When a generator set is moved with fuel on board, the fuel must not surge from one end of its flat tank to the other. Design a divider for the middle of the tank.

The tank is 555 mm wide, 105 mm high and 827 mm long inside. Its lower corners have a radius of 2.5 mm, its sheet is 2.5 mm mild steel, and its lid is flat. The filler, with a bore of 52 mm, and the pickup, whose mouth is 13.5 mm above the floor, are both in one half. The other half has no vent of its own. It must fill as fast as fuel is poured in, and empty with the first.

Each half holds 24 litres. At a jolt of 1 g that is 24 × 0.84 × 9.81 = 198 N on the divider, which lies in diesel for life. We build 200 tanks a year.

The divider must stop a surge but let fuel and air pass slowly. It is a 2.5 mm S235 plate, cut by laser to the tank's full section of 555 x 105 mm, with 2.5 mm radii at its lower corners to seat in the bends. It is welded to the tank's sheet, which has the same thickness.

Three round notches in the lower edge, each 22.5 mm deep, pass the fuel. They reach down to the floor, so no fuel is trapped behind the plate. Together they open about 2,570 mm², more than the filler's 52² × π / 4 = 2,120 mm². Three equal notches in the upper edge let the air across; without them the far half could not fill.

A closed band 60 mm high remains between the rows and breaks the surge. Even if only the lower edge held, the stress there would be 198 × 52.5 / (405 × 2.5² / 6) = 25 MPa.

CAD program (FreeCAD, mm):

```python
"""Tank baffle. z counts from the ground under the set: the tank's floor sheet lies from 50 to 52.5, and the plate stands on it."""

import FreeCAD as App
import Part
from FreeCAD import Vector

FLOOR_Z = 50
TANK_W = 560
TANK_TOP = 160
TANK_T = 2.5


def tank_inside():
    half, low, top = TANK_W / 2 - TANK_T, FLOOR_Z + TANK_T, TANK_TOP - TANK_T
    plate = Part.makeBox(TANK_T, 2 * half, top - low, Vector(0, -half, low))
    corners = [
        e for e in plate.Edges
        if abs(e.CenterOfMass.z - low) < 1e-3 and abs(abs(e.CenterOfMass.y) - half) < 1e-3
    ]
    return plate.makeFillet(TANK_T, corners)


def holes(start, end, d, spots):
    return [Part.makeCylinder(d / 2, end - start, Vector(start, y, z), Vector(1, 0, 0)) for y, z in spots]


baffle = tank_inside()
baffle = baffle.cut(holes(0, TANK_T, 50, [(y, z) for y in (-180, 0, 180) for z in (FLOOR_Z, TANK_TOP)]))

result = baffle
Part.show(result)
```
